A small gearmotor has to hang beside a fixed axle so that its pinion meshes with a wheel turning on that axle. Design the bracket between them.

Use the axle's centre on the frame's pad face as origin: x across, y up, z outward. The axle is 8 mm thick. The pad is 46 mm wide and 12 mm high, with M3 threads at x ±17. The gearmotor comes from behind, with its face at z = 0 and its axis at y 21.5. It is 26 mm across, with a 10 mm pilot 2 mm high and three M2.5 threads on a 19 mm circle, one of them straight up.

A thrust bearing, 16 mm across, presses on the bracket round the axle from z = 4 outward, with up to 260 N. The wheel, 32 mm across, turns from z = 6, and the pinion from z = 5.5.

The motor weighs 0.24 kg, centred 40 mm behind its face, and sees 7 g in bumps. Two a year.

The thrust bearing begins at z = 4, so the bracket is a flat 4 mm plate. I cut the outline from 6061-T6 by laser and machine the holes, which needs no tooling for two pieces a year.

The gears' centre distance lies within this one part: an 8 mm bore on the axle and a 10 mm hole for the motor's pilot, 21.5 mm apart. The M3 screws pass through 3.4 mm holes and only clamp. If the plate turns slightly in that play, the mesh doesn't change.

The foot covers the pad. Round the axle it widens to a 16 mm disc, because the pad is only 12 mm high and the thrust bearing needs backing all round. An 18 mm neck leads to a 28 mm round head for the motor. In a bump the motor bends the neck with 0.24 × 9.81 × 7 × 0.04 = 0.66 N m, or about 14 MPa.

All screw heads are sunk, since the wheel and pinion turn only 2 and 1.5 mm away.

The model, in CadQuery:

```python
"""Longitude plate."""

import cadquery as cq

CLEAR = {2.5: 2.9, 3: 3.4}  # ISO 273 medium
SUNK_HEAD = {2.5: 5.6}  # ISO 10642
BUTTON_SEAT = (6.5, 1.8)
EDGE = 0.3  # lead-in chamfers
THRUST = (8, 16, 5)
MODULE = 1
LONG_PINION_TEETH, LONG_WHEEL_TEETH = 13, 30  # 2.3 : 1
LONG_CENTRES = MODULE * (LONG_PINION_TEETH + LONG_WHEEL_TEETH) / 2
FRAME_H = 12
PAD_W = 46
AXLE_D = 8
PLATE_T, PLATE_SCREW, PLATE_EAR, PLATE_NECK = 4, 17, 28, 18
GEARHEAD_PILOT = 10
GEARHEAD_PCD = 19

PLATE_SCREWS = [(PLATE_SCREW, 0), (-PLATE_SCREW, 0)]

pad = cq.Workplane("XY").rect(PAD_W, FRAME_H).extrude(PLATE_T).edges("|Z").fillet(2)
backing = cq.Workplane("XY").circle(THRUST[1] / 2).extrude(PLATE_T)  # backs the thrust bearing all round
neck = cq.Workplane("XY").center(0, LONG_CENTRES / 2).rect(PLATE_NECK, LONG_CENTRES).extrude(PLATE_T)
ear = cq.Workplane("XY").center(0, LONG_CENTRES).circle(PLATE_EAR / 2).extrude(PLATE_T)

result = (
    pad.union(backing)
    .union(neck)
    .union(ear)
    .faces(">Z")
    .workplane(origin=(0, 0, PLATE_T))
    .cskHole(AXLE_D, AXLE_D + 2 * EDGE, 90)
    .pushPoints(PLATE_SCREWS)
    .cboreHole(CLEAR[3], *BUTTON_SEAT)
    .center(0, LONG_CENTRES)
    .hole(GEARHEAD_PILOT)
    .polarArray(GEARHEAD_PCD / 2, 90, 360, 3)
    .cskHole(CLEAR[2.5], SUNK_HEAD[2.5], 90)
)
```
